- Clamps the fixed half of a film hinge to the end of a tail boom. One lies above the film and one below.
- The hinge is bent by hand to a new tail angle, anywhere from 0 to 90°, and is then pinned. It doesn't move in flight.
- Datum: the hinge line and the boom's centreline.
- Film: 0.025 mm thick and 3.6 mm wide, running 2.4 mm onto the boom.
- Boom: 4.0 mm wide. Its two side walls, 0.15 mm thick and centred 1.925 mm from the centreline, send up tabs 1.0 mm wide, 1.3 mm from the hinge line.
- The tail's half of the hinge starts 0.125 mm beyond the line.
- The locking holes lie on a 5 mm radius about the hinge line, so that line must not wander.
- 40 a year.

A film bends wherever it is free, so the edge of this leaf decides where the hinge is. I stop it 0.125 mm short of the line. With the tail's half doing the same, only 0.25 mm of film is free, and the axis can hardly move against the 5 mm radius of the locking holes. So short a film creases when it is bent; that is acceptable for a joint that is set by hand and then pinned.

The leaf is laser-cut phenolic laminate, 0.07 mm thick with its sheet adhesive: stiff beside 0.025 mm film, yet thin enough to add almost nothing to the stack. It is as wide as the boom and 2.28 mm long, and it ends with the film.

Two notches in its sides, 1.05 mm long, take the boom walls' tabs. They set the leaf square to the boom and at the right distance from the hinge line, and they stop it from creeping along the boom while the glue cures.

The model, in build123d:

```python
"""Boom leaf."""

from build123d import *

SHEET = 0.15  # panels, frames and ribs
SKIN = 0.07  # each face of a flexure laminate, with its sheet adhesive
HINGE_GAP = 0.25
GLUE = 0.05  # play of a slot
BOOM_HALF = 2
BOOM_Y = BOOM_HALF - SHEET / 2
LEAF = 2.4
KEY_AFT = 1.3
KEY_WIDTH = 1


def patch(x0, x1, y0, y1, radius=0, mode=Mode.ADD):
    with Locations(((x0 + x1) / 2, (y0 + y1) / 2)):
        if radius:
            RectangleRounded(abs(x1 - x0), abs(y1 - y0), radius, mode=mode)
        else:
            Rectangle(abs(x1 - x0), abs(y1 - y0), mode=mode)


def tabs(points, width, height, mode=Mode.ADD):
    with Locations(*points):
        Rectangle(width, height, mode=mode)


def slots(points, width, height):
    tabs(points, width + GLUE, height + GLUE, Mode.SUBTRACT)


def plate(sketch, thickness=SHEET):
    with BuildPart() as part:
        extrude(sketch.sketch, thickness / 2, dir=(0, 0, 1), both=True)
    return part.part


with BuildSketch() as sketch:
    patch(-BOOM_HALF, BOOM_HALF, -LEAF, -HINGE_GAP / 2)
    slots([(side * BOOM_Y, -KEY_AFT) for side in (1, -1)], SHEET, KEY_WIDTH)

result = plate(sketch, SKIN)
```
